- A lever in a robot arm's shoulder. It drives the forearm through a rod, and carries the counterweight at its end.
- Datum: the shoulder axis and the arm's mid-plane; lengths run backward.
- Far side: a splined shaft, module 6 with 34 teeth, engages from 35 to 120 mm off the mid-plane and drives the lever. Its shoulder, 247 mm across, seats on the hub 165 mm off the mid-plane.
- Near side: a roller bearing 140 x 250 x 68 has its outer face 165 mm off the mid-plane.
- Neighbouring hubs stand at 200 mm on the near side and 220 mm on the far side.
- At 1,170 mm: the rod's eye, 91 wide and 105 in radius, on a pin with 95 mm seats either side. The pin's caps, 198 mm across, bear 110 mm off the mid-plane. The rod swings above the lever, between 40 and 155 degrees from the line that runs back to the counterweight.
- At 1,380 mm: the counterweight's face, with six M24 at ±192 mm, at heights -100, 10 and 120. It weighs 2 t, centred 1.8 m back.
- Drive torque: 72 kNm, 130 kNm at the peak.
- 12 a year, outdoors.

Hub, fork and weight flange all have different widths, so I cast the lever in ductile iron in a sand mould and machine it only where it meets other parts.

The hub is 330 mm wide over its faces, and keeps clear of both neighbours. It holds the bearing on one side and the splined bore on the other. A cast funnel leads the shaft into the teeth.

Behind the hub the arm is an I-section, about 305 mm high, with a 60 mm web and flanges some 24 mm thick. At the peak of 130 kNm it sees about 70 MPa. Further back the arm splits into two cheeks with a 100 mm slot, which leaves the rod at least 4 mm a side. The slot is open above and below, so the rod can swing. Pads on the cheeks are faced for the pin's caps.

The end flange is 38 mm thick and 450 mm wide, so the M24 bolts stand outside the cheeks, where a spanner reaches them. On the raw casting their heads could sit askew and lose their preload, so each has a spot face 50 mm across and 2 mm deep, cut from behind through its hole.

The model, in build123d:

```python
"""Rocker."""

import math
from functools import cache
from typing import NamedTuple
from build123d import *

FIXING_HOLE = 6.6
CLEARANCE = {3: 3.4, 4: 4.5, 5: 5.5, 6: 6.6, 8: 9, 10: 11, 12: 13.5, 16: 17.5, 20: 22, 24: 26}  # ISO 273
COUNTERBORE = {5: 9.5, 6: 11, 8: 15, 10: 18, 12: 20.5, 16: 26, 20: 33, 24: 50}
CRANK_LEN = 1170
SPLINE = (6, 34, 0.2)
SPLINE_L = 85
SPLINE_BORE = 194
ROCKER_SPLINE_AT = 35
SPLINE_FIT, SPLINE_LEAD = 0.025, 6  # the teeth are this much thicker than their gaps, and taper over this length at the ends that meet first
ROCKER_HALF, ROCKER_PAD_T, FORK = 165, 38, (50, 110)
ROCKER_END = -1380
PIN_SEAT = 95
PIN_CAP_D = 200
WEIGHT_SEAT = 225
ROCKER_BEARING = (140, 250, 68)
UP = (0, 0, 1)
AHEAD = (1, 0, 0)
FAR = (0, 1, 0)
ADD = Mode.ADD
CUT = Mode.SUBTRACT
HERE = Location()
SIDES = (-1, 1)


def aim(point, z, x=None):
    """A place at a point, with its z axis along z."""
    return Location(Plane(origin=point, x_dir=x or (AHEAD if abs(Vector(z).X) < 1e-6 else FAR), z_dir=z))


def heading(frame, way):
    return tuple((frame * Pos(*way)).position - frame.position)


def polar(r, angle, centre=(0, 0)):
    return centre[0] + r * math.cos(math.radians(angle)), centre[1] + r * math.sin(math.radians(angle))


def both(half):
    return -half, half


def outline(points):
    """A sketch through corners (x, y), or (x, y, radius) where they are rounded."""
    if sum(a[0] * b[1] - b[0] * a[1] for a, b in zip(points, [*points[1:], points[0]])) < 0:
        points = points[::-1]
    with BuildSketch() as sketch:
        Polygon(*[point[:2] for point in points], align=None)
        for x, y, radius in (point for point in points if len(point) == 3):
            fillet(sketch.vertices().sort_by_distance((x, y, 0))[0], radius)
    return sketch.sketch


def pane(xs, ys, radius=0):
    with BuildSketch() as sketch:
        with Locations((sum(xs) / 2, sum(ys) / 2)):
            Rectangle(abs(xs[1] - xs[0]), abs(ys[1] - ys[0]))
        if radius:
            fillet(sketch.vertices(), radius)
    return sketch.sketch


def discs(d, *centres):
    with BuildSketch() as sketch:
        with Locations(*(centres or [(0, 0)])):
            Circle(d / 2)
    return sketch.sketch


def upright(sketch, z0, z1, mode=ADD, at=HERE):
    """Extrudes a sketch in (x, y) from z0 to z1."""
    extrude(at * Pos(0, 0, min(z0, z1)) * sketch, abs(z1 - z0), dir=heading(at, UP), mode=mode)


def across(sketch, y0, y1, mode=ADD):
    """Extrudes a sketch in (x, z) from y0 to y1."""
    upright(sketch, -y0, -y1, mode, Location(Plane.XZ))


def along(sketch, x0, x1, mode=ADD):
    """Extrudes a sketch in (y, z) from x0 to x1."""
    upright(sketch, x0, x1, mode, Location(Plane.YZ))


def turned(profile, at=HERE, mode=ADD):
    """Revolves corners (r, z) about the z axis of a place."""
    revolve(at * Location(Plane.XZ) * outline(profile), Axis(at.position, heading(at, UP)), mode=mode)


def flank(module, teeth, backlash, r0, r1, count):
    """Radius and half the tooth's angle, up an involute flank of 20 degrees."""
    pitch_r, pressure = module * teeth / 2, math.radians(20)
    base_r = pitch_r * math.cos(pressure)
    at_base = (math.pi * module / 2 - backlash) / (2 * pitch_r) + math.tan(pressure) - pressure
    first, last = (math.sqrt(max(r / base_r, 1) ** 2 - 1) for r in (r0, r1))
    rolls = [first + (last - first) * (k / (count - 1)) ** 0.75 for k in range(count)]
    return [(base_r * math.hypot(1, roll), math.degrees(at_base - roll + math.atan(roll))) for roll in rolls]


class Bolts(NamedTuple):
    """A set of like screws. Each seat lies under a head, z toward the head; grip: what they pass through; sink: their counterbore."""
    d: int
    length: int
    grip: float
    seats: list
    sink: float = 0
    head: str = "Screw"

    def at(self, *frames):
        return self._replace(seats=[frame * seat for frame in frames for seat in self.seats])

    def within(self, frame):
        return self.at(frame.inverse())


def seats(frame, points):
    return [frame * Pos(*point) for point in points]


def bores(profile, places):
    """Cuts a hole of steps (d, z0, z1) at each place."""
    points = [(0, profile[0][1]), *[(d / 2, z) for d, *span in profile for z in span], (0, profile[-1][2])]
    tool = Solid.revolve(Face(Wire.make_polygon([(r, 0, z) for r, z in points])), 360, Axis.Z)
    add([place * tool for place in places], mode=CUT, clean=False)


def clear_holes(*sets):
    for b in sets:
        mouth = [(COUNTERBORE[b.d], b.sink, 0)] if b.sink else []
        bores([*mouth, (CLEARANCE[b.d], 0, -b.grip)], b.seats)


def spline_hole():
    """The corners of the splined bore for a shoulder shaft."""
    module, teeth, thinning = SPLINE
    rows = flank(module, teeth, thinning + SPLINE_FIT, SPLINE_BORE / 2 - 0.5, module * (teeth / 2 + 1.1), 7)
    return [polar(r, 360 * k / teeth + side * half) for k in range(teeth) for side in SIDES for r, half in rows[::-side]]


SIDE = {side: aim((0, 0, 0), (0, side, 0)) for side in SIDES}  # z outward from the middle plane
WEIGHT_BOLTS = Bolts(24, 80, ROCKER_PAD_T - 2, seats(aim((ROCKER_END + ROCKER_PAD_T - 2, 0, 10), AHEAD), [(y, z) for y in both(192) for z in (-110, 0, 110)]), 3, "Bolt")  # spot-faced 2 deep into the raw casting, from behind


def spline_mouth(end, stock):
    """Corners of the cast funnel that leads a shoulder shaft into its splined bore."""
    r = SPLINE_BORE / 2
    return [(r - stock, end - SPLINE_LEAD - stock / 3), (r + 3 * SPLINE_LEAD, end)]


def rod_room():
    """Where the rod swings, in the rocker and the main weight."""
    return outline([(-560, -300), (-560, 330), (-1800, 330), (-CRANK_LEN - 150, -45), (-CRANK_LEN - 150, -300)])


def rocker_casting(stock=0):
    pin, web, seat = (-CRANK_LEN, 0), FORK[1] - 5, ROCKER_BEARING[1] / 2 - stock
    floor, spline = ROCKER_BEARING[2] - ROCKER_HALF - stock, (ROCKER_SPLINE_AT, ROCKER_SPLINE_AT + SPLINE_L)
    with BuildPart() as part:
        across(outline([(0, -160), (0, 160), (ROCKER_END + 20, 125), (ROCKER_END + 20, -125)]), *both(web))
        fillet(part.edges().group_by(SortBy.LENGTH)[-1], 12)
        turned([(0, -ROCKER_HALF), (185, -ROCKER_HALF, 12), (185, 0), (168, 60), (165, ROCKER_HALF - 6, 12), (140, ROCKER_HALF - 6), (140, ROCKER_HALF + stock), (0, ROCKER_HALF + stock)], SIDE[1])
        along(pane(both(WEIGHT_SEAT), (-150, 170), 30), ROCKER_END - stock, ROCKER_END + ROCKER_PAD_T)
        along(pane((-150, -55), both(50), 10), 150, 186 + stock)  # under the sprue; its foot on the mill
        across(discs(PIN_CAP_D + 10, pin), *both(FORK[1] + stock))
        across(rod_room(), *both(FORK[0]), CUT)
        for side in SIDES:
            across(outline([(-100, -135), (-100, 135), (-525, 120, 30), (-525, -120, 30)]) - discs(360 - 15 * side), side * 30, side * 200, CUT)
        across(discs(PIN_SEAT - 2 * stock, pin), -200, 200, CUT)
        turned([(0, -200), (seat, -200), (seat, floor), (112, floor), (112, -77), (145, -67), (145, spline[0]), (SPLINE_BORE / 2 - stock, spline[0]),
                *spline_mouth(spline[1], stock), (116, spline[1]), (117, 200), (0, 200)], SIDE[1], CUT)
    return part.part


@cache
def make_rocker():
    with BuildPart() as part:
        add(rocker_casting())
        upright(outline(spline_hole()), ROCKER_SPLINE_AT, ROCKER_SPLINE_AT + SPLINE_L, CUT, SIDE[1])
        clear_holes(WEIGHT_BOLTS)
        across(discs(FIXING_HOLE, *[(x, z) for x in range(-490, -230, 50) for z in both(85)]), -50, 50, CUT)
        along(discs(FIXING_HOLE, *[(y, z + dz) for half in (182, 208) for y in both(half) for z in (-45, 65) for dz in both(15)]), ROCKER_END, ROCKER_END + ROCKER_PAD_T, CUT)
    return part.part


result = make_rocker()
```
